A relay socket hooks over one lip of a 35 mm rail; this sliding piece catches the other lip and lets go when a screwdriver pulls it. Measured from the socket's centre and the panel face, the lip's edge lies at y = 17.3 ±0.3, between heights 2.8 and 3.8. The piece slides along y in a channel 20.8 mm wide under a ceiling at 3.8, on two ledges 1.4 mm deep and 1.5 mm high that end at y = 24.4 and stop it inward. A fixed peg, 14 mm wide with a 1.8 mm slot in its middle, hangs from y = 23.4 to 24.4 down to height 1.2. It stops the piece after 2.1 mm outward and seats a 3.4 mm coil spring, 5.6 mm long at rest. Expect a 20 N pull on the tab and 61 N from the lip. It may reach y = 32 at rest. Make 200,000 a year.

It has to slide freely on polyamide and snap over steel, so it is acetal, moulded in a plain two-part tool with every pocket open along the draw.

The nose is 16 mm wide and reaches 1.3 mm behind the lip. Its ramp turns a push on the socket into outward travel, on the widest rails too. The lip of a 35.3 mm rail lies at y = 17.6, or about 17.5 while the socket is still tilted. On a ramp that started at 17.4 it would land on the flat underside, and the piece would have to be pulled back with the screwdriver, so the ramp starts at 17.7. In front of the spring's slot that would leave an edge only 0.1 mm thick, so across the slot's 2.8 mm the ramp's foot is cut back to height 0.5, where the wall is about 0.5 mm; the lip bears on the ramp at both sides. The tip lies at y = 15.7, and the 2.1 mm of travel brings it to 17.8, which clears the widest rail's lip by 0.2 mm for snapping on and letting go. A reach of 1.5 mm would bring it only to 17.6, level with that lip. At the root, about 1.9 mm thick, 61 N gives under 10 MPa; bending between the ledges is to be tested. Above it a shoulder stands at y = 17.0, 0.3 mm inside a nominal lip, so the spring keeps it pressed on the edge. A 34.7 mm rail only just touches it.

Rebates along the flanks ride on the ledges. The middle pocket holds the spring, and the wide pocket gives the peg its 2.1 mm. A 1.2 mm tooth fits the peg's slot and holds the spring compressed before the peg is there. The tab ends at y = 28.6 and has a slot for the screwdriver.

The part in CadQuery (millimetres):

```python
"""Rail latch."""

import math

import cadquery as cq

LENGTH = 50.8
DRAFT = 0.5
PLAY = 0.1
RAIL_Z = 3.8
NOTCH_DEPTH = 1
PEG_W = 14
PEG_T = 1
PEG_Y = LENGTH / 2 - NOTCH_DEPTH - PEG_T
RAIL_W = 35
RECESS = 35.4
LIP_SLOT = 1.2
HOOK_REACH = 1.3  # the latch's travel draws the tip 0.2 clear of the widest rail's lip
FOOT_Y = RECESS / 2
HOOK_Z = RAIL_Z - LIP_SLOT
GUIDE_Y = 24.4
GUIDE_W = 1.4
GUIDE_H = 1.5
LATCH_W, LATCH_PLAY = 20.4, 0.2
TAB = ((LATCH_W / 2, LENGTH / 2), (8.4, 27), (5.8, 27), (3, 28.6))
PRY_Y, PRY_W, PRY_L, PRY_D = 26, 7.4, 0.6, 3.2
TRAVEL, GRIP, LATCH_WALL = 2.1, 0.3, 0.8  # the rail holds the latch GRIP off its stop
NOSE_W, NOSE_Z, NOSE_LEAD, NOSE_LAND = 16, HOOK_Z + PLAY, 0.3, 0.2
CORING_X, CORING_Y, CORING_W, CORING_L, CRADLE_W, TOOTH_W = 5.1, 19.4, 4.6, 1.5, 2.8, 1.2
SPRING_D = 3.4
SHOULDER_Y = RAIL_W - FOOT_Y - GRIP
SPRING_Y = SHOULDER_Y + LATCH_WALL
BLUNT_Z = 0.5  # the ramp's foot is cut back to this height in front of the spring's slot
SIDES = (1, -1)


def span(x0, x1, y0, y1, z0, z1):
    """A box between three pairs of limits."""
    return cq.Workplane("XY").box(abs(x1 - x0), abs(y1 - y0), abs(z1 - z0)).translate(
        ((x0 + x1) / 2, (y0 + y1) / 2, (z0 + z1) / 2)
    )


def drafted(points, z0, z1, angle=DRAFT):
    """The right half's points, mirrored and extruded from z0 to z1, narrowing toward z1 by the mould's draft."""
    outline = [*points, *((-x, y) for x, y in reversed(points))]
    return cq.Workplane("XY", origin=(0, 0, z0)).polyline(outline).close().extrude(z1 - z0, taper=angle)


half, top = LATCH_W / 2, RAIL_Z - PLAY

# The plate, and the tab with its flanks running on into the plate
plate = drafted([(half, FOOT_Y), TAB[0], TAB[1]], top, PLAY)
(root_x, root_y), (tab_x, tab_y) = TAB[2:]
tab = drafted([(2 * root_x - tab_x, 2 * root_y - tab_y), (tab_x, tab_y)], top, PLAY)
latch = plate.union(tab)

# Slot for a screwdriver, widening toward the bottom
flare = (top - PLAY) * math.tan(math.radians(DRAFT))
pry_mid = PRY_Y - PRY_L / 2
pry = (
    cq.Workplane("XY", origin=(0, pry_mid, PLAY))
    .rect(PRY_W + 2 * flare, PRY_L + 2 * flare)
    .extrude(top - PLAY, taper=DRAFT)
)
pry_round = (
    cq.Workplane("YZ")
    .polyline([(PRY_Y, PLAY), (PRY_Y, top), (PRY_Y - PRY_D / 2, top), (PRY_Y - PRY_D / 2 - flare, PLAY)])
    .close()
    .revolve(360, (PRY_Y, 0), (PRY_Y, 1))
    .intersect(span(-PRY_W / 2, PRY_W / 2, pry_mid, PRY_Y + PRY_D, 0, RAIL_Z))
)
latch = latch.cut(pry.union(pry_round))

# The ramped nose catches behind the rail's lip, and the shoulder above it presses on the lip's edge
tip, lead_z = SHOULDER_Y - HOOK_REACH, NOSE_Z - NOSE_LEAD
nose = (
    cq.Workplane("YZ")
    .polyline([
        (FOOT_Y + PLAY, PLAY), (FOOT_Y + PLAY, top), (SHOULDER_Y, top), (SHOULDER_Y, NOSE_Z),
        (tip + HOOK_REACH / 2, NOSE_Z), (tip, lead_z), (tip, lead_z - NOSE_LAND),
        (FOOT_Y, PLAY),  # outside the widest rail's lip, which then meets the ramp
    ])
    .close()
    .extrude(NOSE_W / 2, both=True)
)
latch = latch.union(nose)

# Rebates for the guides
for s in SIDES:
    latch = latch.cut(span(s * (half - GUIDE_W), s * LATCH_W, 0, GUIDE_Y, 0, GUIDE_H + PLAY))

# Pockets for spring and peg, and coring. A tooth keeps the spring compressed until the peg takes it over
floor = PLAY + LATCH_WALL
pockets = (
    span(-SPRING_D / 2 - LATCH_PLAY, SPRING_D / 2 + LATCH_PLAY, SPRING_Y, PEG_Y, floor, floor + top)
    .union(span(-PEG_W / 2 - 2 * LATCH_PLAY, PEG_W / 2 + 2 * LATCH_PLAY,
                PEG_Y - TRAVEL, PEG_Y + PEG_T + LATCH_PLAY, floor, floor + top))
    .cut(span(-TOOTH_W / 2, TOOTH_W / 2, PEG_Y + LATCH_PLAY, PRY_Y, 0, floor + 2 * top))
)
coring = (
    cq.Workplane("XY", origin=(0, 0, floor))
    .pushPoints([(s * CORING_X, CORING_Y) for s in SIDES])
    .rect(CORING_W, CORING_L)
    .extrude(top)
)
for pocket in (pockets, coring):
    latch = latch.cut(pocket.edges("|Z").fillet(LATCH_PLAY).faces("<Z").edges().fillet(PLAY))

# The spring lies on the edges of a slot in the floor
latch = latch.cut(span(-CRADLE_W / 2, CRADLE_W / 2, SPRING_Y, PEG_Y + LATCH_PLAY, 0, top))

# In front of the slot the ramp's foot would be a 0.1 mm edge, so it is cut back there
latch = latch.cut(span(-CRADLE_W / 2, CRADLE_W / 2, SHOULDER_Y, SPRING_Y, 0, BLUNT_Z))

result = latch
```
